Each of our three hand-set slides moves on a steel M8 x 1.25 screw. The aluminium slider needs a separate nut that runs sweetly on it and can be renewed when worn.

- The slider offers a 12 H7 bore from one end face, as deep as you need up to 20 mm. The nut may not stand out of that face.
- At the end of travel the nut's face meets a bronze flange 11 mm across. A hand turning on with 0.5 N m presses them together with about 300 N.
- In normal use it carries some 10 N, turned slowly by hand, with little grease.
- It must not turn or creep in the slider.

900 a year, three to a machine.

A thread cut straight into the aluminium slider would wear the slider itself. A separate brass nut runs well on steel with little grease and can be driven out on a screw in its own thread. Brass C360 also taps and turns quickly, and the nut is tapped and turned in one chucking, so thread and outside share an axis.

The outside is 12.05 mm for a press fit in the 12 H7 bore, which holds it against turning without a screw or flange. That leaves 2 mm of wall outside the thread.

Length is 16 mm, twice the thread diameter. About 12 turns engage, each with roughly 15 mm² of flank. The 300 N at the stop therefore gives 300 / 180 = 1.7 MPa.

Edges have a 0.4 mm chamfer. It starts the nut in its bore and the screw in the nut, and still leaves a flat ring to meet the bronze flange.

The model, in FreeCAD:

```python
"""Screw nut."""

import FreeCAD as App
import Part
from FreeCAD import Vector

LEAD_IN, RING_EDGE = 0.4, 0.3
SCREW_D = 8
NUT_D, NUT_L, NUT_PRESS = 12, 16, 0.05


def turned(points):
    wire = Part.makePolygon([Vector(x, 0, z) for x, z in [*points, points[0]]])
    return Part.Face(wire).revolve(Vector(0, 0, 0), Vector(0, 0, 1), 360)


def ring_section(inner, outer, zs, edge=RING_EDGE):
    """Half section of a ring with broken edges."""
    (a, b), (low, high) = (inner / 2, outer / 2), zs
    return [(a, high - edge), (a + edge, high), (b - edge, high), (b, high - edge), (b, low + edge), (b - edge, low),
            (a + edge, low), (a, low + edge)]


nut = turned(ring_section(SCREW_D, NUT_D + NUT_PRESS, (-NUT_L, 0), LEAD_IN))

result = nut
Part.show(result)
```
